Welding current must not stray from a robot's torch into its wrist bearings. This part sits between them and carries the torch. Datum: the tool flange's face, z = 0, plus toward the torch.

- Flange: ISO 9409-1-40-4-M6, with a 25 mm centring bore and a 6 mm pin 20 mm off the axis, standing 8 mm proud.
- Torch mount: 145 mm across, with a 14 mm foot at z = 30 and four 9 mm holes on a 122 mm circle.
- The fork's cheeks are 102 mm apart. At the end of the wrist's swing, anything as wide as the mount strikes them if it starts below z = 10.
- Bending: up to 80 N·m when the wrist stops hard.
- Heat and spatter from a 500 A arc.
- 20 a year.

Phenolic laminate insulates, stands the heat near an arc and is stiff enough to hold a torch. Turned from rod and drilled, it needs no mould.

The fork gives it a stepped shape. A 90 mm hub passes between the cheeks, and the 146 mm disc begins at z = 14, clear of them. A 24.96 mm spigot and a hole for the pin locate it on the flange.

Flange and torch must not share a screw. Four M6 screws hold the part to the flange, sunk 23 mm so that 15 mm of air separates their heads from the torch mount. Four M8 threads in the disc, 16 mm deep, hold the mount.

The flange turns with the torch, so the 80 N·m can also act across the corners of the four M6 screws, where one pulls alone, 40 mm from its opposite: about 80,000 / 40 = 2.0 kN. Its washer spreads that to 25 MPa, which the laminate bears.

CAD program (CadQuery, mm):

```python
"""Insulator. Keeps the welding current out of the wrist."""

import math
import cadquery as cq

CLEAR = {3: 3.4, 4: 4.5, 5: 5.5, 6: 6.6, 8: 9, 10: 11, 12: 13.5, 16: 17.5, 20: 22}  # ISO 273 medium
WASHER = {6: (6.4, 12, 1.6), 10: (10.5, 20, 2), 12: (13, 24, 2.5)}  # ISO 7089: bore, outside, thickness
FIT = 0.04  # play of a pilot, taken off the shaft
LEAD_IN = 0.5


def ring(circle, count, start=0):
    """Points spread evenly on a bolt circle."""
    turns = [math.radians(start + 360 * k / count) for k in range(count)]
    return [(circle / 2 * math.cos(t), circle / 2 * math.sin(t)) for t in turns]


TOOL_BORE, TOOL_PIN, TOOL_SCREWS, TOOL_PIN_AT = 25, 6, ring(40, 4, 45), (20, 0)  # ISO 9409-1-40-4-M6
INSULATOR_D, INSULATOR_T, INSULATOR_PILOT, INSULATOR_SINK, MOUNT_SCREWS = 146, 30, 4, 23, ring(122, 4, 45)
INSULATOR_HUB = (90, 14)  # it keeps the disc clear of the fork at the ends of the wrist's swing

disc = (
    cq.Workplane("XY")
    .workplane(offset=INSULATOR_HUB[1])
    .circle(INSULATOR_D / 2)
    .extrude(INSULATOR_T - INSULATOR_HUB[1])
    .edges("%CIRCLE")
    .chamfer(LEAD_IN)
)
pilot = (
    cq.Workplane("XY")
    .circle((TOOL_BORE - FIT) / 2)
    .extrude(-INSULATOR_PILOT)
    .faces("<Z")
    .edges()
    .chamfer(LEAD_IN)
)
hub = cq.Workplane("XY").circle(INSULATOR_HUB[0] / 2).extrude(INSULATOR_HUB[1])
pin_hole = cq.Workplane("XY").center(*TOOL_PIN_AT).circle(TOOL_PIN / 2).extrude(9)

part = (
    hub.union(disc)
    .union(pilot)
    .cut(pin_hole)
    .faces(">Z")
    .workplane(origin=(0, 0, INSULATOR_T))
    .pushPoints(TOOL_SCREWS)
    .cboreHole(CLEAR[6], WASHER[6][1] + 1, INSULATOR_SINK)
    .pushPoints(MOUNT_SCREWS)
    .hole(8)
)

result = part
```
